Front and roof of a robot's sensor box. Datum: the front's lower edge, on the centre line.

- Fits between side plates 718 mm apart. The front is upright for 162 mm, then leans back 18 degrees to a roof 630 mm up, which ends 415 mm back.
- Floor: 5 mm thick, its middle 33.5 mm up; nine 38 mm tabs at 76 mm pitch.
- On the slope, measured up from its foot:
  - air grille: two louvre fields, 170 x 227 mm, centred 105 mm either side at 177; M6 screws at ±206 (107 and 312) and 0 (182);
  - lamp: 250 x 32 mm, in a tray welded behind a 336 x 60 mm opening at 364;
  - lidar, 252 mm right: M6 screws ±42 at 385 and ±26 at 455; 20 mm grommet at 383.
- Roof: 4 kg camera, 290 back, four M6 on a 100 mm circle, 40 mm grommet; 22 mm antenna thread, 230 right, 340 back.
- Outdoors. 24 a year.

Chin, sloping face and roof all span the same 718 mm, so one sheet with two bends makes them. That leaves no seam across the front for rain to find, and every sensor's holes come from one laser cut. It is 3 mm 5052-H32, which folds and welds well; the inner bend radius is 4 mm.

Nine slots in the chin, 38.4 x 5.4 mm, take the floor's tabs with 0.2 mm of play all round. They locate the floor for welding.

The grille gets two openings of 176 x 236 mm, one for each louvre field, with a 34 mm strip between them. The strip keeps the face stiff and carries the middle screw. The grille's five holes are 8.7 mm, for pressed-in nuts, as thread in 3 mm aluminium would soon strip.

Lidar and camera are screwed from inside, so their holes are plain 6.6 mm. The lamp's opening has 3 mm corners.

The part in OpenSCAD (millimetres):

```openscad
// Nose skin. The brief's datum lies at (0, -910, 498); -y is forward, +x is the robot's left and +z is up.

$fn = 96;
eps = 0.01;

RUNNING_PLAY = 0.2;
GROMMET_D = 40;
LOUVRE_X = 105;
BUTTON_D = 22;
BEAM = 80;
BEAM_Z = 569;
LONGERON_TOP = BEAM_Z - BEAM / 2;
NOSE_X = 362;
SKIN_T = 3;
CHIN_Y = -910;
CHIN_Z = 498;
CREASE_Z = 660;
LEAN = 18;
ROOF_Z = 1128;
NOSE_REAR = -495;
BROW_Y = CHIN_Y + (ROOF_Z - CREASE_Z) * tan(LEAN);
NOSE_IN = NOSE_X - SKIN_T;
FLOOR_T = 5;
TABS = 9;
TAB_W = 38;
TAB_PITCH = 76;
FLOOR_Z = LONGERON_TOP + FLOOR_T;
GRILLE_AT = 185;
GRILLE_DROP = 8;
GRILLE_OPENING = [176, 236];
GRILLE_SCREWS = [for (x = [-206, 206], s = [-78, 127]) [x, s], [0, -3]];
SLOT_AT = 364;
SLOT_SIZE = [336, 60];
LIDAR_X = -252;
HOOD_CABLE = 383;
HOOD_CABLE_D = 20;
HOOD_SCREWS = [for (p = [[42, 385], [26, 455]], way = [-1, 1]) [LIDAR_X + way * p[0], p[1]]];
CAMERA_Y = -620;
CAMERA_PCD = 100;
ANTENNA_AT = [-230, -570];
CLEAR_M6 = 6.6;  // ISO 273
CLINCH_HOLE = 8.7;
BEND_R = SKIN_T + 1;  // inside the bends
BEND_STEPS = 24;

function polar(radius, angle, centre = [0, 0]) = centre + radius * [cos(angle), sin(angle)];

function arc(radius, from, to, centre) =
    [for (k = [0:BEND_STEPS]) polar(radius, from + (to - from) * k / BEND_STEPS, centre)];

// Chin, crease, brow and the roof's rear edge, moved inward.
function nose_outline(inset = 0) = [
    [CHIN_Y + inset, CHIN_Z],
    [CHIN_Y + inset, CREASE_Z - inset * tan(LEAN / 2)],
    [BROW_Y + inset * tan((90 - LEAN) / 2), ROOF_Z - inset],
    [NOSE_REAR, ROOF_Z - inset]
];

// One side of the sheet, from chin to rear edge, with its bends rounded.
function bent_side(inset) =
    let (
        radius = BEND_R + SKIN_T - inset,
        ends = nose_outline(inset),
        centres = nose_outline(BEND_R + SKIN_T)
    )
    concat(
        [ends[0]],
        arc(radius, 180, 180 - LEAN, centres[1]),
        arc(radius, 180 - LEAN, 90, centres[2]),
        [ends[3]]
    );

module bent_section() {
    inner = bent_side(SKIN_T);
    polygon(concat(bent_side(0), [for (i = [len(inner) - 1:-1:0]) inner[i]]));
}

module rounded_rectangle(size, r) {
    offset(r = r) square([size[0] - 2 * r, size[1] - 2 * r], center = true);
}

module holes(places, d) {
    for (p = places) translate(p) circle(d = d);
}

// Cuts through the skin, down from the sketch's plane.
module through_skin() {
    translate([0, 0, -SKIN_T - eps])
        linear_extrude(SKIN_T + 2 * eps) children();
}

// the nose's sloping face
module on_face() {
    translate([0, CHIN_Y, CREASE_Z]) rotate([90 - LEAN, 0, 0]) children();
}

difference() {
    rotate([90, 0, 90])
        linear_extrude(2 * NOSE_IN, center = true) bent_section();

    on_face() through_skin() {
        translate([0, SLOT_AT]) rounded_rectangle(SLOT_SIZE, 3);
        for (x = [-LOUVRE_X, LOUVRE_X])
            translate([x, GRILLE_AT - GRILLE_DROP]) rounded_rectangle(GRILLE_OPENING, 8);
        translate([0, GRILLE_AT]) holes(GRILLE_SCREWS, CLINCH_HOLE);
        holes(HOOD_SCREWS, CLEAR_M6);
        holes([[LIDAR_X, HOOD_CABLE]], HOOD_CABLE_D);
    }

    translate([0, 0, ROOF_Z]) through_skin() {
        holes([for (k = [0:3]) polar(CAMERA_PCD / 2, 45 + k * 90, [0, CAMERA_Y])], CLEAR_M6);
        holes([[0, CAMERA_Y]], GROMMET_D);
        holes([ANTENNA_AT], BUTTON_D + 0.3);
    }

    // the floor's tabs
    translate([0, CHIN_Y, FLOOR_Z - FLOOR_T / 2]) rotate([90, 0, 0]) through_skin()
        for (k = [0:TABS - 1])
            translate([(k - (TABS - 1) / 2) * TAB_PITCH, 0])
                square([TAB_W + 2 * RUNNING_PLAY, FLOOR_T + 2 * RUNNING_PLAY], center = true);
}
```
